Please design the shaft between two belt stages in a robot's wrist drive; 500 a year. Datum: the upper face of the lower bearing; up is positive.

- **Lower bearing:** 608, bore 8 mm, from −7 to 0.
- **Upper bearing:** F698, bore 8 mm, from 16.5 to 22.5.
- **Lower pulley:** hub from −28 to −7, bore 8 mm.
- **Upper pulley:** hub from 22.5 to 34.5, bore 8 mm.

Both hubs have a 2 mm keyway. Each pulley must be clamped endwise against its bearing's inner ring, and must come off for a belt change.

The lower belt pulls with 160 N, 14 mm below the lower bearing's middle. The upper one pulls with 60 N over the upper bearing. Torque is 1.15 N·m and reverses constantly, so there must be no play. Speed reaches 1,350 rpm.

Four 8 mm bores in a row suggest a plain shaft, but the bearings need something to bear against. A Ø11.4 collar, 16.5 mm long, keeps them apart. The shaft is C45, 61.5 mm long.

The bearing seats are ground to 8.006 mm for a tight fit and the pulley ends to 7.98 mm so that pulleys slide off. All four are ground in one holding, which keeps them in line.

Each end stops 0.5 mm inside its pulley and has an M3 thread. A washer there presses on the pulley, not on the shaft.

Tight 2 × 2 × 10 mm keys carry the reversing torque. Their seats are 1.2 mm deep, which leaves 1.3 mm of steel over the M3 threads. Bending is greatest at the lower bearing's middle: 160 × 14 / 50.3 = 45 MPa, which is low for C45.

CAD program (build123d, mm):

```python
"""Countershaft."""

from collections import namedtuple
from build123d import *

UPWARD = (0, 0, 1)
DOWNWARD = (0, 0, -1)
ON_FLOOR = (Align.CENTER, Align.CENTER, Align.MIN)
PITCH = {3: 0.5, 4: 0.7, 5: 0.8, 6: 1, 8: 1.25}  # ISO 261 coarse threads
LEAD_IN = 0.5  # chamfer on pilots, seats and shaft ends
Holes = namedtuple("Holes", "d depth mouths kind way", defaults=("drilled", DOWNWARD))
Key = namedtuple("Key", "w top length")  # DIN 6885; top is measured from the shaft's axis
SMALL_KEY = Key(2, 4.8, 10)
PINION_BEARING = (8, 22, 7)  # 608
SHAFT_BEARING = (8, 19, 6)
Belt = namedtuple("Belt", "length width small large z")
LIFT_BELT = Belt(384, 9, 32, 48, 84)
ROLL_BELT = Belt(375, 15, 20, 80, 21)
MOTOR_BELT = Belt(279, 9, 20, 56, 61.5)
BELT_ROOM = 1  # on each side of a belt
LIFT_FACE, ROLL_FACE, MOTOR_FACE = (belt.width + 2 * BELT_ROOM for belt in (LIFT_BELT, ROLL_BELT, MOTOR_BELT))
FLANGE_SEAT_H = 1.5
BOSS_D = 11.4
COUNTER_BOSS = 0.5
IDLER_HUB_L = 12
HOLDER_LOW = -4
UPPER_BEARING_Z = 19.5
HOLDER_SHOULDER = HOLDER_LOW + PINION_BEARING[2]
END_GAP = 0.5  # the countershaft ends this far inside each pulley, so that the end washers clamp these against the bearings


def holes(*patterns):
    """Drills, reams and taps patterns in the part being built."""
    for d, depth, mouths, kind, way in patterns:
        with Locations(*[Plane(mouth, z_dir=way) for mouth in mouths]):
            Cylinder(d / 2, depth, align=ON_FLOOR, mode=Mode.SUBTRACT)
            if kind in ("blind", "reamed"):
                core, run = (d - PITCH[d], depth + 2.5 * PITCH[d]) if kind == "blind" else (d - 0.2, depth + 1)
                Cylinder(core / 2, run, align=ON_FLOOR, mode=Mode.SUBTRACT)


def chamfered(section):
    """A turned piece's corners (diameter, z) as (radius, z); a third number chamfers that corner."""
    points = [Vector(corner[0] / 2, corner[1]) for corner in section]
    outline = []
    for k, (point, corner) in enumerate(zip(points, section)):
        ends = [point + (points[j % len(points)] - point).normalized() * corner[2] for j in (k - 1, k + 1)] if len(corner) > 2 else [point]
        outline += [(round(end.X, 4), round(end.Y, 4)) for end in ends]
    return outline


def turned(section):
    """Revolves a half section about z in the part being built."""
    with BuildSketch(Plane.XZ, mode=Mode.PRIVATE) as half:
        Polygon(*chamfered(section), align=None)
    revolve(Plane.XZ * half.sketch_local, Axis.Z)


def key_outline(key, z, play=0):
    """A round-ended key with its middle at height z, on the plane of its top."""
    with BuildSketch(Plane.YZ.offset(key.top), mode=Mode.PRIVATE) as outline:
        with Locations((0, z)):
            SlotOverall(key.length - play, key.w - play, rotation=90)
    return outline.sketch


COUNTER_COLLAR = UPPER_BEARING_Z - HOLDER_SHOULDER
COUNTER_LOW = PINION_BEARING[2] + ROLL_FACE + 2 * (FLANGE_SEAT_H + COUNTER_BOSS) - END_GAP  # its ends, from its collar
COUNTER_HIGH = SHAFT_BEARING[2] + IDLER_HUB_L - END_GAP
COUNTER_SEAT, COUNTER_END = SHAFT_BEARING[0] + 0.006, SHAFT_BEARING[0] - 0.02  # k5 and f7
COUNTERSHAFT = [(0, -COUNTER_LOW), (COUNTER_END, -COUNTER_LOW, LEAD_IN), (COUNTER_END, -PINION_BEARING[2]),
                (COUNTER_SEAT, -PINION_BEARING[2]), (COUNTER_SEAT, 0), (BOSS_D, 0), (BOSS_D, COUNTER_COLLAR), (COUNTER_SEAT, COUNTER_COLLAR),
                (COUNTER_SEAT, COUNTER_COLLAR + SHAFT_BEARING[2]), (COUNTER_END, COUNTER_COLLAR + SHAFT_BEARING[2]),
                (COUNTER_END, COUNTER_COLLAR + COUNTER_HIGH, LEAD_IN), (0, COUNTER_COLLAR + COUNTER_HIGH)]
COUNTER_KEYS = [(END_GAP - COUNTER_LOW - PINION_BEARING[2]) / 2, COUNTER_COLLAR + (SHAFT_BEARING[2] + COUNTER_HIGH) / 2]
COUNTER_TAPS = [Holes(3, 9, [(0, 0, -COUNTER_LOW)], "blind", UPWARD), Holes(3, 9, [(0, 0, COUNTER_COLLAR + COUNTER_HIGH)], "blind")]

with BuildPart() as shaft:
    turned(COUNTERSHAFT)
    for z in COUNTER_KEYS:
        extrude(key_outline(SMALL_KEY, z), -SMALL_KEY.w, mode=Mode.SUBTRACT)
    holes(*COUNTER_TAPS)

result = shaft.part
```
